Heights are above the floor, x and y from the centre axis, in mm. This carries a toy quadcopter's works; 200,000 a year. Four 6 x 15 motors hang shaft down on the diagonals at radius 29.4, front faces at 18, each peaking at 1.2 mN·m. Two 0.5 leads run inward from each. The top shell closes at 29.8. Its ears catch at 27.9, 3.5 beside the x and y axes, radius 21 to 22.7; its hooks catch at 27, radius 33.9. A 32 round circuit board, tabbed diagonally to radius 22, lies at 28.75, notched at (±3.8, ±14); 1.4 screws run up into the shell at (3.8, 14) and (-3.8, -14). Below hangs a 20 x 22 x 10 cell, and beside it two sockets, 3.2 x 6.2 at (12.2, -4.6) and 3 x 3.9 at (-12.1, 6.4). The cover meets the rim at 18.5, with screws at (0, ±13.7) and 4.56 wide keys on the diagonals up to 21.8. Emitters in 4.8 sleeves lie along x and y at 29.8. A 7.5 x 2.45 USB socket faces -x from 17.25.

So many parts drop in from above and below that the piece is best parted where the shell meets it, at 29.8. I mould it in ABS: the upper mould half forms motor bores and emitter troughs, the lower half the cell bay.

Each motor cup tapers from 6.3 mm at its mouth to 6.02 mm, with a wall of about 0.9 mm. Four sharp ribs on 5.85 mm flatten as the can goes in and take up its tolerance. They hold 1.2 mN·m / 3 mm = 0.4 N at the can's surface. The cups' windows run out at the bottom, so they need no slides.

Two shelves, 12 mm wide, carry the board on a peg and a screw each, and carry the cover's screw bosses below. Ribs and fences leave the cell a bay of 21 x 23 mm. A 0.9 mm slit in each arm pinches the two leads by 0.1 mm, so they stay down while the shell closes.

The part in CadQuery (millimetres):

```python
"""Lower frame. Heights are the brief's, but the arms are drawn along X and Y: the part stands turned by +45 degrees about Z."""

import math
import cadquery as cq

ARM_ANGLE = 45
HEIGHT = 41
WALL = 1
DRAFT = 1
SEAM_Z = 29.8  # between top shell and lower frame, through the barrels' axes
POD_R, POD_FILLET = 17.55, 3
ARM_WIDE = 4.8
ARM_BOTTOM_Z = 27.7
MOTOR_R = 29.4
HOLDER_R = 4.05
LEAD_CLIP_FROM, LEAD_CLIP_WIDE = 23.6, 0.9  # a slit in the lower arm pinches the pair of leads by 0.1 while the shell goes on
CUP_BOTTOM_Z, CUP_DRAFT, CUP_WINDOW, CUP_WINDOW_Z = 17, 0.7, 2.7, 23.3
CUP_BORE_D, CUP_MOUTH_D, CUP_FLOOR_HOLE = 6.02, 6.3, 3.2  # for a 6 mm can
CRUSH_D, CRUSH_ANGLE, CRUSH_LONG, CRUSH_LEAD = 5.85, 70, 9, 1.5  # four sharp ribs without draft, which the can flattens
HOOK_BACK = 35.85
HOOK_TIP_Z = 25.8
HOOK_BARB_AT = 33.9
HOOK_CATCH_Z = 27
CUP_LUG_WIDE = 2.3
CHEEKS_WIDE = 4.5  # over the two cheeks that guide the hook
BARB, BARB_LAND, BARB_PLAY = 0.35, 0.35, 0.15
PIP_D, PIP_HIGH, PIP_PITCH, PIPS = 0.8, 0.25, 1.4, {-1: 1, 1: 2}  # one pip under a clockwise propeller and its arm, two under the others
ARM_PIP_AT = 21.5
BARREL_END = 23.7
BARREL_LOWER_R = 3.45
BARREL_BORE_R = 2.45
EAR_ACROSS = (3.5, 4.4)
EAR_WINDOW = (21, 22.7)
EAR_WINDOW_Z = 27.9
EAR_LUG = (EAR_WINDOW[0] + 0.2, EAR_WINDOW[1] - 0.2)
EAR_BARB = 0.2
EAR_BACK = 0.1
LEG_SLOT = (3.4, 0.8)
TUB_R, TUB_BOTTOM_Z, TUB_DRAFT, TUB_BORE_R, TUB_REBATE_R = 17.4, 18.5, 0.8, 16.3, 16.4
TUB_NOTCH_WIDE, TUB_NOTCH_Z = 4.8, 22
SHELF_WIDE, FENCE_DEEP = 12, 2.2
POD_SCREW_AT = (3.8, 14)
POST_D = 2.9
BOARD_PEG_D = 1.5
COVER_SCREW_Y, COVER_BOSS_Z, COVER_PILOT_DEEP = 13.7, 19.7, 4.8
CELL_PLAY, CELL_SWELL = 0.5, 1  # beside the cell, and free under it
SIDE_RIB_Y, SIDE_RIB_Z = 9.15, (22.6, 25)  # keep the cell off the sockets, and carry the board
USB_RIB_FROM, USB_RIB_Y, USB_PLAY = 13.4, 3, 0.1  # ribs and a notch in the tub take the plug's leverage
ROTORS = [(45, -1, 71), (135, 1, 77), (225, -1, 71), (315, 1, 77)]  # (arm, 1 if anticlockwise from above, first blade)
MOTOR_FACE_Z = CUP_BOTTOM_Z + WALL
PILOT_D = 1.1
CLEAR_D = 1.6
CELL_SIZE = (20, 22, 10)
PAD_SIZE = (16, 16, 0.5)
LED_LEG = 0.5
USB_SHELL = (7.5, 2.45)
BOARD_R = 16
BOARD_THICK = 0.8
BOARD_TOP_Z = SEAM_Z - LED_LEG / 2  # the side emitters' legs lie flat on their pads
BOARD_Z = BOARD_TOP_Z - BOARD_THICK
LAMP_TAB_WIDE = 2.5
LAMP_TAB_PLAY = 0.15
SHELF_FROM, SHELF_Z = CELL_SIZE[1] / 2 + CELL_PLAY, BOARD_Z - WALL
CELL_Z = BOARD_Z - PAD_SIZE[2] - CELL_SIZE[2]
SENSOR_TOP_Z = CELL_Z - CELL_SWELL


def slope(degrees):
    return math.tan(math.radians(degrees))


def polar(radius, degrees):
    return radius * math.cos(math.radians(degrees)), radius * math.sin(math.radians(degrees))


def from_pod(x, y):
    """A place in the brief's x and y, in the plan that this part is drawn in."""
    return polar(math.hypot(x, y), math.degrees(math.atan2(y, x)) - ARM_ANGLE)


def turned(shape, degrees):
    return shape.rotate((0, 0, 0), (0, 0, 1), degrees)


def in_pod(shape):
    """A feature that is built on the brief's x and y, turned into the plan that this part is drawn in."""
    return turned(shape, -ARM_ANGLE)


def block(along, wide, heights):
    """A box from along[0] to along[1] on X, centred across, between two heights."""
    return (
        cq.Workplane("XY")
        .box(along[1] - along[0], wide, heights[1] - heights[0], centered=(False, True, False))
        .translate((along[0], 0, heights[0]))
    )


def wedge(along, wide, root_z, tip_z, draft=DRAFT):
    """A block with those sizes at its root, drafted toward its tip."""
    long = along[1] - along[0]
    less = 2 * abs(tip_z - root_z) * slope(draft)
    return (
        cq.Workplane("XY", origin=(sum(along) / 2, 0, root_z))
        .rect(long, wide)
        .workplane(offset=tip_z - root_z)
        .rect(long - less, wide - less)
        .loft(ruled=True)
    )


def pin(at, diameter, root_z, tip_z, draft=0.5):
    """An upright round with that diameter at its root, drafted toward its tip."""
    root, tip = diameter / 2, diameter / 2 - abs(tip_z - root_z) * slope(draft)
    foot, high = cq.Vector(*at, min(root_z, tip_z)), abs(tip_z - root_z)
    if draft:
        lower, upper = (root, tip) if tip_z > root_z else (tip, root)
        return cq.Workplane(obj=cq.Solid.makeCone(lower, upper, high, foot))
    return cq.Workplane(obj=cq.Solid.makeCylinder(root, high, foot))


def prism(along, corners):
    """An outline of (across, height) corners, drawn out from along[0] to along[1] on X."""
    return cq.Workplane("YZ", origin=(along[0], 0, 0)).polyline(corners).close().extrude(along[1] - along[0])


def fourfold(shape, start=0):
    """A feature that lies along +X, repeated on all four arms (or, from ARM_ANGLE, all four barrels)."""
    return cq.Workplane(obj=cq.Compound.makeCompound([turned(shape, start + 90 * k).val() for k in range(4)]))


def both_sides(shape):
    return shape.union(shape.mirror("XZ"))


def spider(radius, wide, reach, corner):
    """Plan of the pod with its four arms."""
    return (
        cq.Sketch()
        .circle(radius)
        .rect(2 * reach, wide)
        .rect(wide, 2 * reach)
        .clean()
        .vertices(cq.selectors.BoxSelector((-radius, -radius, -1), (radius, radius, 1)))
        .fillet(corner)
    )


def pips(turn, first, root_z, face_z):
    """The mark of a rotor's hand: a row of pips along +X that stand down from a face."""
    return [pin((first + k * PIP_PITCH, 0), PIP_D, root_z, face_z - PIP_HIGH, 5) for k in range(PIPS[turn])]


def barrel_half(radius, along, side):
    """Half a round along X on the seam: above it (1) or below (-1)."""
    return (
        cq.Workplane("YZ", origin=(along[0], 0, 0))
        .moveTo(-radius, SEAM_Z)
        .threePointArc((0, SEAM_Z + side * radius), (radius, SEAM_Z))
        .close()
        .extrude(along[1] - along[0])
    )


def barrel_room(side):
    """Half a barrel's inside: the bore for the light shield, and the slot for the emitter's legs."""
    bore = barrel_half(BARREL_BORE_R, (POD_R + 0.1, BARREL_END + 0.5), side)
    return bore.union(block((BOARD_R, POD_R + 0.5), LEG_SLOT[0], sorted((SEAM_Z, SEAM_Z + side * LEG_SLOT[1] / 2))))


def barrel_body(radius, side):
    """Half a barrel's outside, its mouth drafted away from the seam."""
    far = side * 2 * radius
    profile = [
        (BOARD_R, SEAM_Z),
        (BARREL_END, SEAM_Z),
        (BARREL_END - abs(far) * slope(DRAFT), SEAM_Z + far),
        (BOARD_R, SEAM_Z + far),
    ]
    drafted = cq.Workplane("XZ").polyline(profile).close().extrude(2 * radius, both=True)
    return barrel_half(radius, (BOARD_R, BARREL_END), side).intersect(drafted)


def holder_windows(wide, sill_z, open_z, disc_r):
    """Windows in a motor holder's wall, running out of its end past a disc that stays."""
    flare = abs(open_z - sill_z) * slope(DRAFT)
    outline = [(-wide / 2 + flare, sill_z), (wide / 2 - flare, sill_z), (wide / 2, open_z), (-wide / 2, open_z)]
    windows = fourfold(prism((disc_r / 2, HOLDER_R + 0.5), outline)).cut(pin((0, 0), 2 * disc_r, 0, HEIGHT, 0))
    return windows.translate((MOTOR_R, 0, 0))


def pod_screw_places():
    return [(side * POD_SCREW_AT[0], side * POD_SCREW_AT[1]) for side in (1, -1)]


def barb(root, face, catch_z, deep, back=0):
    """Outline (outward, height) of a snap lug: a catch below, square or sloping back, and a ramp up to the seam."""
    heel = [(face, catch_z)] if back else []
    return [(root - 0.9, catch_z), *heel, (face + deep, catch_z + back), (face + deep, catch_z + back + BARB_LAND), (root - 0.05, SEAM_Z), (root - 0.9, SEAM_Z)]


def ear_lug():
    """The ear rides over it within the plastic's spring, and lets go again when the shell is pulled."""
    outline = barb(BARREL_LOWER_R - 0.25, EAR_ACROSS[0], EAR_WINDOW_Z + BARB_PLAY, EAR_BARB, EAR_BACK)
    return prism(EAR_LUG, outline)


def frame_room():
    """The hollows that open upward: rebate for the board and its tabs, lead clips, motor bores and barrel troughs."""
    bore = cq.Workplane(
        obj=cq.Solid.makeCone(CUP_BORE_D / 2, CUP_MOUTH_D / 2, SEAM_Z - MOTOR_FACE_Z, cq.Vector(MOTOR_R, 0, MOTOR_FACE_Z))
    )
    side = [(LEAD_CLIP_WIDE / 2, BOARD_Z), (LEAD_CLIP_WIDE / 2, SEAM_Z - 0.25), (LEAD_CLIP_WIDE / 2 + 0.25, SEAM_Z)]
    clip = prism((LEAD_CLIP_FROM, MOTOR_R - HOLDER_R), side + [(-y, z) for y, z in side[::-1]])
    return (
        cq.Workplane("XY", origin=(0, 0, BOARD_Z))
        .placeSketch(spider(TUB_REBATE_R, LAMP_TAB_WIDE + 2 * LAMP_TAB_PLAY, LEAD_CLIP_FROM, POD_FILLET + WALL))
        .extrude(SEAM_Z - BOARD_Z)
        .union(fourfold(bore))
        .union(fourfold(clip))
        .union(fourfold(barrel_room(-1), ARM_ANGLE))
    )


def crush_ribs():
    """One on each finger of a cup, between its windows, with a lead-in on top."""
    crest, foot = CRUSH_D / 2, CUP_MOUTH_D / 2 + 0.05
    deep = foot - crest
    half = deep * slope(CRUSH_ANGLE / 2)
    lead_z = MOTOR_FACE_Z + CRUSH_LONG
    lead_in = (
        cq.Workplane("XZ")
        .polyline([
            (crest - deep, lead_z - CRUSH_LEAD),
            (foot + deep, lead_z + 2 * CRUSH_LEAD),
            (crest - deep, lead_z + 2 * CRUSH_LEAD),
        ])
        .close()
        .extrude(1, both=True)
    )
    rib = (
        cq.Workplane("XY", origin=(0, 0, MOTOR_FACE_Z))
        .polyline([(crest, 0), (foot, -half), (foot, half)])
        .close()
        .extrude(CRUSH_LONG + 2 * CRUSH_LEAD)
        .cut(lead_in)
    )
    return fourfold(rib, 45).translate((MOTOR_R, 0, 0))


def bay_ribs():
    """Four ribs beside the cell, with a lead-in from below, and two that stand on the USB socket's shell"""
    inner = CELL_SIZE[0] / 2 + CELL_PLAY
    lead_in = (
        cq.Workplane("XZ")
        .polyline([
            (inner - 1.3, SIDE_RIB_Z[1] + 1),
            (inner + 4 * 1.3, SIDE_RIB_Z[1] - 4),
            (inner - 1.3, SIDE_RIB_Z[1] - 4),
        ])
        .close()
        .extrude(WALL, both=True)
    )
    side_rib = wedge((inner, TUB_R), WALL, BOARD_Z, SIDE_RIB_Z[0], 0.5).cut(lead_in)
    usb_rib = wedge((-TUB_R, -USB_RIB_FROM), WALL + 0.1, BOARD_Z, SENSOR_TOP_Z + USB_SHELL[1] + USB_PLAY, 0.5)
    ribs = both_sides(side_rib.translate((0, SIDE_RIB_Y, 0)))
    ribs = ribs.union(turned(ribs, 180)).union(both_sides(usb_rib.translate((0, USB_RIB_Y, 0))))
    return in_pod(ribs.intersect(pin((0, 0), 2 * (TUB_REBATE_R + 0.2), 0, SEAM_Z, 0)))


def tub_notch(wide, top_z):
    """A notch in the tub's lower rim, on +X."""
    half, lean = wide / 2, (top_z - TUB_BOTTOM_Z) * slope(2 * DRAFT)
    return prism((BOARD_R - 1, TUB_R + 1), [(-half, TUB_BOTTOM_Z), (half, TUB_BOTTOM_Z), (half - lean, top_z), (lean - half, top_z)])


def make_lower_frame():
    """Tub with four arms and motor cups, the lower halves of the barrels, and the shelves for the board."""
    cheeks = wedge((MOTOR_R + CUP_MOUTH_D / 3, HOOK_BARB_AT + BARB), CHEEKS_WIDE, SEAM_Z, HOOK_CATCH_Z + BARB_PLAY)
    cheeks = cheeks.cut(block((MOTOR_R, HOOK_BACK), CUP_LUG_WIDE, (HOOK_TIP_Z, SEAM_Z)))
    lug = (
        cq.Workplane("XZ")
        .polyline(barb(MOTOR_R + HOLDER_R, HOOK_BARB_AT, HOOK_CATCH_Z + BARB_PLAY, BARB))
        .close()
        .extrude(CUP_LUG_WIDE / 2, both=True)
    )
    cup = (
        pin((MOTOR_R, 0), 2 * HOLDER_R, SEAM_Z, CUP_BOTTOM_Z, CUP_DRAFT)
        .faces("<Z")
        .edges()
        .chamfer(0.3)
        .union(cheeks)
        .union(lug)
        .cut(holder_windows(CUP_WINDOW, CUP_WINDOW_Z, CUP_BOTTOM_Z - 0.5, CUP_BORE_D / 2))
        .cut(pin((MOTOR_R, 0), CUP_FLOOR_HOLE, CUP_BOTTOM_Z, MOTOR_FACE_Z, 0))
    )
    barrel = barrel_body(BARREL_LOWER_R, -1).union(both_sides(ear_lug()))
    # Each shelf carries the board on a peg and a screw, and the cover on a boss; a fence keeps the cell off the screw
    shelf = (
        block((SHELF_FROM, TUB_R), SHELF_WIDE, (SHELF_Z, BOARD_Z))
        .union(wedge((SHELF_FROM, SHELF_FROM + WALL), SHELF_WIDE, SHELF_Z, SHELF_Z - FENCE_DEEP))
        .union(pin((COVER_SCREW_Y, 0), POST_D, COVER_BOSS_Z, SHELF_Z, -DRAFT))
        .union(wedge((COVER_SCREW_Y, TUB_R), WALL, COVER_BOSS_Z, SHELF_Z, -DRAFT))
        .intersect(pin((0, 0), 2 * (TUB_REBATE_R + 0.2), 0, SEAM_Z, 0))
    )
    arms = (
        cq.Workplane("XY", origin=(0, 0, ARM_BOTTOM_Z))
        .placeSketch(spider(TUB_R - 0.2, ARM_WIDE - 0.1, MOTOR_R - CUP_MOUTH_D / 2, POD_FILLET))
        .extrude(SEAM_Z - ARM_BOTTOM_Z, taper=-DRAFT)
    )
    usb_notch = tub_notch(USB_SHELL[0] + 3 * USB_PLAY, SENSOR_TOP_Z + USB_SHELL[1] + USB_PLAY)
    frame = (
        pin((0, 0), 2 * TUB_R, SEAM_Z, TUB_BOTTOM_Z, TUB_DRAFT)
        .union(arms)
        .union(fourfold(cup))
        .union(fourfold(barrel, ARM_ANGLE))
        .cut(pin((0, 0), 2 * TUB_BORE_R, TUB_BOTTOM_Z, SEAM_Z, TUB_DRAFT))
        .cut(fourfold(tub_notch(TUB_NOTCH_WIDE, TUB_NOTCH_Z)))
        .cut(turned(usb_notch, 180 - ARM_ANGLE))
        .cut(frame_room())
        .union(fourfold(crush_ribs()))
        .union(turned(shelf, ARM_ANGLE))
        .union(turned(shelf, ARM_ANGLE + 180))
        .union(bay_ribs())
    )
    for arm, turn, _ in ROTORS:
        for pip in pips(turn, ARM_PIP_AT, ARM_BOTTOM_Z, ARM_BOTTOM_Z):
            frame = frame.union(turned(pip, arm - ARM_ANGLE))
    for x, y in pod_screw_places():
        frame = frame.cut(pin(from_pod(x, y), CLEAR_D, SHELF_Z, BOARD_Z, 0))
        frame = frame.union(pin(from_pod(-x, y), BOARD_PEG_D, BOARD_Z, SEAM_Z, 5))
    for side in (1, -1):
        frame = frame.cut(pin(from_pod(0, side * COVER_SCREW_Y), PILOT_D + 0.05, COVER_BOSS_Z, COVER_BOSS_Z + COVER_PILOT_DEEP, 0.7))
    return frame


result = make_lower_frame()
```
